Three air supplies at up to 8 bar must enter a shaft that can turn any number of times one way. This part is the standing ring round it. Heights count from its underside.

The shaft is 40 mm across, with air holes at 11, 16.5 and 22 mm. Bearings: 40 x 50 x 6 from 0 mm, which locates the ring, and 45 x 55 x 6 from 27.3 mm, whose outer ring must be free to slide. Four seal sets separate the channels, at 8.25, 13.75, 19.25 and 24.75 mm: a PTFE ring, 40 x 41.8 x 2.1, backed by an O-ring 41.5 x 1.8.

An air block with a hollow face of 32 mm radius feeds all three lines at 11 mm height, at -84, -65 and -28°, each sealed by an O-ring 3.2 x 1 sunk in the ring's outside. Its M3 screws stand at -45 and -14°. A turning pulley with a 65 mm bore surrounds the ring from 17.5 mm up, and a turning shoulder lies at 33.8 mm. A turning block, screwed to the shaft's foot, bears on the lower bearing's inner ring; its recess, 65 mm across, surrounds the lowest 2.5 mm of this part and leaves 1 mm under it. Drag is about 1.6 N m. Forty a year.

All three supplies arrive at one height but must reach three. The lowest channel is drilled straight in. For the other two, 2.5 mm risers run up inside the wall at radius 28.5, and a saw cut 1.6 mm wide joins each to its channel. The risers are tapped from below and closed with set screws.

The outside is 64 mm, which leaves 0.5 mm to the pulley. That gives the risers' M3 mouths 2 mm of wall outside and 2 mm to the lower bearing's seat. The height of 32.5 mm stays 1.3 mm below the turning shoulder.

The lower bearing is pressed in. The upper seat is 0.02 mm over size and starts at 27 mm, so its ring slides and has 0.3 mm of float, and the two bearings can't be clamped against each other.

Nothing rubs on the neck itself, so 6061 aluminium will do. Bore, seal grooves and channels are turned in one chucking to keep them concentric.

The part in build123d (millimetres):

```python
"""Neck."""

import math
from typing import NamedTuple
from build123d import *

EDGE = 0.3  # broken edges
LEAD = 0.5  # lead-in of seats and spigots
PITCH = {2: 0.4, 2.5: 0.45, 3: 0.5, 4: 0.7, 5: 0.8, 6: 1, 16: 1, 40: 1}
POINT = math.tan(math.radians(31)) / 2  # a 118 degree drill point, per diameter
REAM_RUNOUT = 1  # the drill goes so much deeper than the reamer


class Bore(NamedTuple):
    """A hole as a drawing calls it out."""

    d: float
    depth: float  # of the drill's full diameter
    thread: float = 0  # tapped so deep
    reamed: bool = False
    flat: bool = False  # flat floor
    sink: float = 0  # diameter of a 90 degree countersink
    seat: tuple = ()  # counterbore: diameter, depth

    @property
    def drill(self):
        if self.reamed:
            return round(self.d) - (0.2 if self.d < 13 else 0.25)
        return round(self.d - (PITCH[self.d] if self.thread else 0), 2)


def polar(r, angle):
    return r * math.cos(math.radians(angle)), r * math.sin(math.radians(angle))


RUN_GAP = 0.5
SHAFT_D = 40
NECK_BEARING_OD, NECK_BEARING_W = 50, 6  # the lower ball bearing, 6708, locates the neck
UPPER_BEARING_OD = 55
SEAL_ZONE = 21  # between the neck's bearings
NECK_FLOAT = 0.3  # under the upper outer ring, so that the turning block at the shaft's foot never clamps the neck's bearings
TRACK_L = NECK_BEARING_W + SEAL_ZONE + NECK_FLOAT
JOURNAL_L = TRACK_L + NECK_BEARING_W
CROSS_D = 2
CHANNEL_PITCH = 5.5
CHANNELS = [11 + CHANNEL_PITCH * k for k in range(3)]  # heights of the three air channels above the neck's underside
SWIVEL_SEALS = [CHANNELS[0] + CHANNEL_PITCH * (k - 0.5) for k in range(4)]
NECK_D, NECK_H, NECK_BORE = 64, JOURNAL_L - NECK_FLOAT - RUN_GAP, SHAFT_D + 0.2
NECK_SEAT_D, UPPER_SEAT_D = NECK_BEARING_OD - 0.02, UPPER_BEARING_OD + 0.02  # the lower ring is pressed in, the upper one slides
NECK_RELIEF_D, UPPER_RELIEF_D = NECK_BEARING_OD - 4, UPPER_BEARING_OD - 4  # clear the inner rings
SWIVEL_GLAND_D, SWIVEL_GLAND_W = 44.9, 2.2
CHANNEL_D, CHANNEL_W = 46, 1.6
INLETS = (-84, -65, -28)
INLET_Z = CHANNELS[0]
RISER_R = 28.5  # drillings up the neck's wall to the upper two channels
RISERS = [Bore(3, z + 1, thread=4.2) for z in CHANNELS[1:]]  # tapped for their plugs
SCALLOP_D, SCALLOP_R = 25, 15.7  # a saw cut joins riser and channel
FACE_SEAL_DEPTH = 0.8
FACE_SEAL_SEAT = (5, FACE_SEAL_DEPTH)  # for the inlets' O-rings, 3.2 x 1, under the air block: diameter, depth
NECK_INLETS = [Bore(CROSS_D, 11, seat=FACE_SEAL_SEAT), *[Bore(CROSS_D, 3.5, seat=FACE_SEAL_SEAT)] * 2]
AIR_BLOCK_SCREWS = (-45, -14)
NECK_THREAD = Bore(3, 7.2, thread=5.8)


def corners(points):
    """A turned outline (diameter, z) with its chamfers drawn in; a third number chamfers that square corner."""
    out = []
    for k, (d, z, *c) in enumerate(points):
        if not c:
            out.append((d, z))
            continue
        for near in (points[k - 1], points[(k + 1) % len(points)]):
            run = math.hypot((near[0] - d) / 2, near[1] - z)
            out.append((d + (near[0] - d) * c[0] / run, z + (near[1] - z) * c[0] / run))
    return out


def section(*points):
    """The half section of a turned piece, from its corners (diameter, z[, chamfer])."""
    with BuildSketch(Plane.XZ) as sketch:
        with BuildLine():
            Polyline(*[(d / 2, z) for d, z in corners(points)], close=True)
        make_face()
    return sketch.sketch


def groove(d, other_d, z, width):
    """Turns a groove between two diameters, about the height z."""
    revolve(section((d, z - width / 2), (other_d, z - width / 2), (other_d, z + width / 2), (d, z + width / 2)), Axis.Z, mode=Mode.SUBTRACT)


def holes(bore, places):
    """Cuts a bore at each place, against the place's z."""
    top = bore.seat[1] if bore.seat else 0
    wall = [(bore.seat[0], 0), (bore.seat[0], -top), (bore.d, -top)] if bore.seat else [(bore.sink, 0), (bore.d, (bore.d - bore.sink) / 2)] if bore.sink else [(bore.d, 0)]
    end = bore.depth + REAM_RUNOUT * bore.reamed
    if bore.drill != bore.d:
        wall += [(d, -(bore.thread or bore.depth)) for d in (bore.d, bore.drill)]
    wall += [(bore.drill, -end), (0, -end - (0 if bore.flat else POINT * bore.drill))]
    tool = Solid.revolve(section((0, 0), *wall).face(), 360, Axis.Z)
    with Locations(*places):
        add(tool, mode=Mode.SUBTRACT)


def downward(points, z):
    """Places on a face that looks down."""
    return [Pos(x, y, z) * Rot(180, 0, 0) for x, y in points]


def outward(angle, r, z, aside=0):
    """A place on a face that looks away from the axis; its x is level and its y points up."""
    return Rot(0, 0, angle) * Plane((r, aside, z), (0, 1, 0), (1, 0, 0)).location


def neck_outline():
    low, high = NECK_BEARING_W, NECK_BEARING_W + SEAL_ZONE
    return [(NECK_SEAT_D, 0, LEAD), (NECK_D, 0, EDGE), (NECK_D, NECK_H, EDGE), (UPPER_SEAT_D, NECK_H, LEAD), (UPPER_SEAT_D, high),
            (UPPER_RELIEF_D, high), (UPPER_RELIEF_D, high - EDGE), (NECK_BORE, high - EDGE), (NECK_BORE, low + EDGE),
            (NECK_RELIEF_D, low + EDGE), (NECK_RELIEF_D, low), (NECK_SEAT_D, low)]


with BuildPart() as neck:
    revolve(section(*neck_outline()), Axis.Z)
    for z in SWIVEL_SEALS:
        groove(SHAFT_D, SWIVEL_GLAND_D, z, SWIVEL_GLAND_W)
    for z in CHANNELS:
        groove(SHAFT_D, CHANNEL_D, z, CHANNEL_W)
    for angle, z, bore in zip(INLETS[1:], CHANNELS[1:], RISERS):
        holes(bore, downward([polar(RISER_R, angle)], 0))
        with Locations((*polar(SCALLOP_R, angle), z)):
            Cylinder(SCALLOP_D / 2, CHANNEL_W, mode=Mode.SUBTRACT)
    for angle, bore in zip(INLETS, NECK_INLETS):
        holes(bore, [outward(angle, NECK_D / 2, INLET_Z)])
    holes(NECK_THREAD, [outward(a, NECK_D / 2, INLET_Z) for a in AIR_BLOCK_SCREWS])

result = neck.part
```
